This is a side wall of a mobile robot's welded frame, 200 a year, standing on a base plate at z 32 with its inner face at x 139 (x outward from the centreline, y rearward from the drive axle, z from the floor, mm); brackets are welded to both faces. It carries a lift deck, underside z 192, on four M8 screws at x 168, y ±60 and ±170, with up to 1.3 kN; a cover, underside z 180, on M5 at x 168, y ±236; a rear panel at y 346 on M5 at x 125, z 97 and 147; and a controller outside on M4 at y −199 and −69, z 134. A 60 mm square motor at y 0, z 90 enters sideways 42 mm high, a nut at y 170, z 70 is tightened from inside, looms cross at z 116, y −232, and at z 177 to 187, y ±207 to ±219, a lamp's lead crosses at z 152, y −26, a 222 mm wide battery leaves rearward, and ahead of y −255 the ceiling is z 149.

One sheet can reach all these faces if its edges are folded, so the wall is 5 mm S235, laser-cut and bent. The deck flange turns outward and is 400 mm long. It is bent 0.5 mm high and faced after welding, which leaves 4.5 mm. The deck's 1.3 kN, 26.5 mm out from the wall's middle, bends it with only 26 MPa. Its holes are 10.6 mm, for the collars of M8 weld nuts.

Two separate 20 mm tabs carry the cover, 12 mm lower. The rear flange turns inward to x 115 and clears the battery by 4 mm.

The window is 116 × 120 mm, from z 44 to 164: a motor held 42 mm high reaches z 162. Once it is down at z 90, the lamp's lead passes through above it. A 32 mm hole lets a socket through to the nut. Of the two 40 mm ports, both for grommets, the front one takes the looms at y −232, and the rear one, at y 170, is spare. The other looms pass over the wall's edge at z 156, through the 26 mm gaps between deck flange and tabs. At the front the wall drops to z 138 to pass under the ceiling.

CAD program (FreeCAD, mm):

```python
"""Left wall. It is drawn as the right one and mirrored, so outward is -x here."""

import FreeCAD as App
import Part
from FreeCAD import Vector

SHELL_TOP = 183
SHELL_WALL = 3
SHELL_SCREWS = [(x, y) for x in (-168, 168) for y in (-236, 236)]
BASE_Z, BASE_T = 26, 6
BASE_TOP = BASE_Z + BASE_T
WALL_X, WALL_T, WALL_FRONT, WALL_NOSE = 139, 5, -332, 138
WALL_FLANGE_X, WALL_FLANGE_Y, WALL_TAB, WALL_RELIEF, WALL_STOCK = 184, 200, 20, 14, 0.5
WALL_WINDOW, WALL_WINDOW_Z = (116, 120, 16), 104
WALL_PORTS, WALL_PORT_D, SOCKET_HOLE = [(-232, 116), (170, 116)], 40, 32
REAR_Y = 346
REAR_FLANGE_X = 115
REAR_SCREWS = [(x, z) for x in (-125, 125) for z in (97, 147)]
REAR_MID = 122
CONTROL_Y = -134
CONTROL_Z = 134
CONTROL_PITCH = 130
SWING_Y = 170
SWING_Z = 70
DECK_Z = 192
DECK_SCREWS = [(x, y) for x in (-168, 168) for y in (-170, -60, 60, 170)]
WELD_HOLE = 10.6
RIGHT = Vector(1, 0, 0)
UP = Vector(0, 0, 1)
BACK = Vector(0, 1, 0)
SIDES = (-1, 1)


def drilled(places, d, depth, z_dir=UP):
    """Cutters that go in from the places, against z_dir."""
    return [Part.makeCylinder(d / 2, depth, Vector(*p) - z_dir * depth, z_dir) for p in places]


def bent(path, thickness, radius):
    """The section of a bent sheet whose middle follows the path; radius is the inner one."""
    start, corner, end = [Vector(*p) for p in path]
    half, outer = thickness / 2, radius + thickness
    u = (start - corner).normalize()
    v = (end - corner).normalize()
    diagonal = (u + v).normalize()
    centre = corner + (u + v) * (radius + half)
    a, b, c, d = start - v * half, centre - v * outer, centre - u * outer, end - u * half
    e, f, g, h = end + u * half, centre - u * radius, centre - v * radius, start + v * half
    edges = [
        Part.LineSegment(a, b),
        Part.Arc(b, centre - diagonal * outer, c),
        Part.LineSegment(c, d),
        Part.LineSegment(d, e),
        Part.LineSegment(e, f),
        Part.Arc(f, centre - diagonal * radius, g),
        Part.LineSegment(g, h),
        Part.LineSegment(h, a),
    ]
    return Part.Face(Part.Wire([edge.toShape() for edge in edges]))


CONTROL_SCREWS = [(CONTROL_Y + s * CONTROL_PITCH / 2, CONTROL_Z) for s in SIDES]


def side_wall(threads):
    """The right wall as it is bent, with flanges for the deck, the shell and the rear panel."""
    mid, bend = WALL_X + WALL_T / 2, 2 * WALL_T
    deck, tab, tab_y = DECK_Z + WALL_STOCK, SHELL_TOP - SHELL_WALL, SHELL_SCREWS[1][1]
    nose, low, tail = -tab_y - WALL_TAB / 2, tab - bend - WALL_RELIEF, REAR_Y - bend

    outline = [(WALL_FRONT, BASE_TOP), (tail - 8, BASE_TOP), (tail - 8, low), (nose, low), (nose, WALL_NOSE), (WALL_FRONT, WALL_NOSE)]
    points = [Vector(WALL_X, y, z) for y, z in outline]
    wall = Part.Face(Part.makePolygon(points + points[:1])).extrude(RIGHT * WALL_T)

    flanges = []
    for y, half, top in ((0, WALL_FLANGE_Y, deck), (-tab_y, WALL_TAB / 2, tab), (tab_y, WALL_TAB / 2, tab)):
        y0, z = y - half, top - WALL_T / 2
        section = bent([(mid, y0, low), (mid, y0, z), (WALL_FLANGE_X, y0, z)], WALL_T, WALL_T)
        flanges.append(section.extrude(BACK * (2 * half)))
    y, z = REAR_Y - WALL_T / 2, 2 * REAR_MID - low
    section = bent([(mid, tail - 8, z), (mid, y, z), (REAR_FLANGE_X, y, z)], WALL_T, WALL_T)
    flanges.append(section.extrude(UP * (2 * (low - REAR_MID))))
    wall = wall.multiFuse(flanges).removeSplitter()

    width, height, radius = WALL_WINDOW
    window = Part.makeBox(WALL_T, width, height, Vector(WALL_X, -width / 2, WALL_WINDOW_Z - height / 2))
    window = window.makeFillet(radius, [e for e in window.Edges if e.BoundBox.XLength > WALL_T / 2])

    cutters = [window]
    face_x = WALL_X + WALL_T
    cutters += drilled([(face_x, y, z) for y, z in WALL_PORTS], WALL_PORT_D, WALL_T, RIGHT)
    # a socket reaches the swing nut from the battery's bay
    cutters += drilled([(face_x, SWING_Y, SWING_Z)], SOCKET_HOLE, WALL_T, RIGHT)
    cutters += drilled([(face_x, y, z) for y, z in threads], 4, WALL_T, RIGHT)
    cutters += drilled([(x, y, deck) for x, y in DECK_SCREWS if x > 0], WELD_HOLE, WALL_T)
    cutters += drilled([(x, y, tab) for x, y in SHELL_SCREWS if x > 0], 5, WALL_T)
    cutters += drilled([(x, REAR_Y, z) for x, z in REAR_SCREWS if x > 0], 5, WALL_T, BACK)
    return wall.cut(cutters)


wall = side_wall(CONTROL_SCREWS)
stock = Part.makeBox(2 * WALL_FLANGE_X, 2 * REAR_Y, bend_height := 2 * WALL_T, Vector(0, -REAR_Y, DECK_Z))
wall = wall.cut(stock).removeSplitter()

result = wall.mirror(Vector(0, 0, 0), RIGHT)
Part.show(result)
```
